The first amplifier of our pressure gauge works on a few picofarads and needs an electrical screen over it.

Datum is the top of three M3 standoffs, on radius 20.5 at 30°, 150° and 270°; they are also the chassis connection. The circuit board, 50 mm across, has its top 8 mm below the datum. Under it is a round metal sensor body, 49 mm across, whose rim is 24.4 mm below the datum. The screen should close down past that rim without touching it.

Two things come up through the top. One is a 3 mm copper tube at radius 15.5, 330°, which must stay untouched. The other is a cable plug within 17.9 x 6.4 mm, centred 17.3 mm out at 90°, long side across; a finger pushes it home. The housing is 60 mm across inside, and loose wires fold above the top, so keep that within 1 mm of the datum. Dry air, 0 to 50 °C, 10,000 a year.

The screen is a drawn steel cup, 53 mm inside and 26 mm high, in 0.46 mm DC01 with a tin finish that keeps good contact at the standoffs. One piece has no seams to leak field.

Its mouth ends 25.5 mm below the datum, 1.1 mm past the sensor body's rim and 2 mm clear of it all round. The board has 1.5 mm. Outside it is 53.9 mm, well within the housing.

The blank is about 1.7 times the cup's diameter, so one draw is enough. The inside corner radius is 2 mm, which leaves a flat top out to radius 24.5, and every opening lies within it. They are pierced after drawing so that they stay in place: three of 3.7 mm for the screws, one of 4 mm that leaves 0.5 mm round the copper tube, and a 19.5 x 8 mm window with 1 mm corners that clears the plug by 0.8 mm.

The part in OpenSCAD (millimetres):

```openscad
// Shield. The link's plug stands proud in its window, so a finger seats it and the wires touch no edge.

$fn = 192;

eps = 0.01;

function polar(radius, angle) = [radius * cos(angle), radius * sin(angle)];

MOUNT_HOLE = 3.7;
MOUNTS = [for (a = [30, 150, 270]) polar(20.5, a)];
SHIELD_BORE = 53;
SHIELD_H = 26;
SHIELD_T = 0.46;
SHIELD_BEND = 2;
XH_Y = 17;
SHIELD_WINDOW = [19.5, 8, 1];  // 0.8 or more clear round the XH plug
SHIELD_WINDOW_Y = XH_Y + 0.3;
PINCH_ANGLE = 330;
PINCH_AT = polar(15.5, PINCH_ANGLE);
PINCH_HOLE = 4;

// A cylinder on z = 0 with its top edge rounded.
module drum(r, height, bend) {
    rotate_extrude()
        union() {
            square([r, height - bend]);
            square([r - bend, height]);
            translate([r - bend, height - bend])
                circle(bend);
        }
}

// A drawn cup with its mouth on z = 0.
module cup(bore, thickness, height, bend) {
    r = bore / 2;
    top = height - thickness;
    difference() {
        drum(r + thickness, height, bend + thickness);
        translate([0, 0, -eps])
            drum(r, top + eps, bend);
    }
}

module rounded_rectangle(width, depth, radius) {
    offset(r = radius)
        square([width - 2 * radius, depth - 2 * radius], center = true);
}

module shield() {
    difference() {
        cup(SHIELD_BORE, SHIELD_T, SHIELD_H, SHIELD_BEND);
        translate([0, 0, SHIELD_H - 2 * SHIELD_T])
            linear_extrude(2 * SHIELD_T + eps) {
                for (at = MOUNTS)
                    translate(at)
                        circle(d = MOUNT_HOLE);
                translate(PINCH_AT)
                    circle(d = PINCH_HOLE);
                translate([0, SHIELD_WINDOW_Y])
                    rounded_rectangle(SHIELD_WINDOW[0], SHIELD_WINDOW[1], SHIELD_WINDOW[2]);
            }
    }
}

shield();
```
